Stacked 90 mm long, these sheets form the iron of a twelve-coil, eight-pole motor that runs at 1,500 rpm. All sizes are about the motor's axis: the stack is shrunk into a housing bored to 162 mm, held to ±0.02 mm, and must be tight when cold; a 100 mm rotor turns inside, centred within a few hundredths. Each coil has 124 turns of 0.85 mm wire, wound round its own tooth by a needle that needs a 2.5 mm lane, and at each end of a tooth an insulator locates by a peg of up to 2.8 mm, 74 mm from the axis. We need 1,800,000 sheets a year.

Four pole pairs at 1,500 rpm make 100 Hz, for which 0.5 mm M400-50A is thin enough. At 1.8 million a year the sheet is stamped in a progressive die.

The rim is 162.1 mm. With ±0.06 mm on the sheet and ±0.02 mm on the bore, at least 0.02 mm of shrink remains. The 102 mm bore leaves a 1 mm air gap, large beside the rotor's possible offset.

The teeth are 14 mm wide with parallel flanks, so the flux density stays even along them. Neighbouring teeth are 120 electrical degrees apart, so the yoke between them carries up to 1/√3 of a tooth's flux. To match the teeth's density it would need 8.1 mm; it has 7.6 mm at its thinnest, and runs about 7% denser. The rated 17.2 N m at 10.5 A, with the four coils of each phase in parallel, takes 1.56 mWb from the magnets in a tooth: about 1.3 T in the teeth and 1.4 T in the yoke. The coil's own 460 ampere-turns drive up to 1.2 mWb more across the 1 mm gap, a quarter cycle apart, which makes 2.0 mWb in all: up to 1.6 T in the teeth and 1.7 T in the yoke. That is past this steel's knee at some 1.5 T, so the iron uses up some of the ampere-turns, and more of them at peak current; the torque per ampere is still to be measured on the first motors. The 3.5 mm slot mouths let the needle through.

Twelve 3 mm holes take the insulators' pegs, and four shallow notches in the rim line up the stack and take its welds. Both lie behind teeth, where the flux divides and the yoke has metal to spare.

CAD program (CadQuery, mm):

```python
"""Stator lamination."""

import math
import cadquery as cq

SHRINK = 0.1
SHEET = 0.5
STATOR_D, STATOR_BORE, TEETH = 162, 102, 12
TOOTH_W, SHOE_Y, YOKE_Y, SLOT_MOUTH, SLOT_R = 14, 53.5, 71, 3.5, 0.85
PEG_D = 3
PEG_Y = 74
NOTCH_R = 1.5
HALF_PITCH = 180 / TEETH
NOTCH_AT = STATOR_D / 2 + NOTCH_R / 3


def tan(degrees):
    return math.tan(math.radians(degrees))


def polar(radius, degrees):
    return radius * math.cos(math.radians(degrees)), radius * math.sin(math.radians(degrees))


def turned(point, degrees):
    (c, s), (x, y) = polar(1, degrees), point
    return c * x - s * y, s * x + c * y


def both_sides(half):
    """The corners of the right half, then their mirror images."""
    return half + [(-x, y) for x, y in reversed(half) if x]


def slot_corners():
    """The corners of a slot's right half, from the root of the shoe to the yoke's middle; the slot lies along y."""
    x = -TOOTH_W / 2
    return [turned((x, SHOE_Y), -HALF_PITCH), turned((x, YOKE_Y), -HALF_PITCH), (0, YOKE_Y / math.cos(math.radians(HALF_PITCH)))]


def shoe_back(x):
    """The point on the back of a tooth shoe at x from the slot's middle."""
    return x, SHOE_Y / math.cos(math.radians(HALF_PITCH)) - x * tan(HALF_PITCH)


SLOT = both_sides([(SLOT_MOUTH / 2, STATOR_BORE / 2 - 2), shoe_back(SLOT_MOUTH / 2), *slot_corners()])

# every corner is rounded except those of the slot's mouth
slot = (
    cq.Workplane("XY")
    .polyline(SLOT)
    .close()
    .extrude(SHEET)
    .edges("|Z")
    .filter(lambda edge: abs(abs(edge.Center().x) - SLOT_MOUTH / 2) > 0.01)
    .fillet(SLOT_R)
)

lamination = (
    cq.Workplane("XY")
    .circle((STATOR_D + SHRINK) / 2)
    .circle(STATOR_BORE / 2)
    .extrude(SHEET)
    .polarArray(PEG_Y, 0, 360, TEETH)
    .circle(PEG_D / 2)
    .cutThruAll()
    .polarArray(NOTCH_AT, 2 * HALF_PITCH, 360, 4)  # the stack is lined up and welded in these notches
    .circle(NOTCH_R)
    .cutThruAll()
)
for i in range(TEETH):
    lamination = lamination.cut(slot.rotate((0, 0, 0), (0, 0, 1), (2 * i + 1) * HALF_PITCH))

result = lamination
```
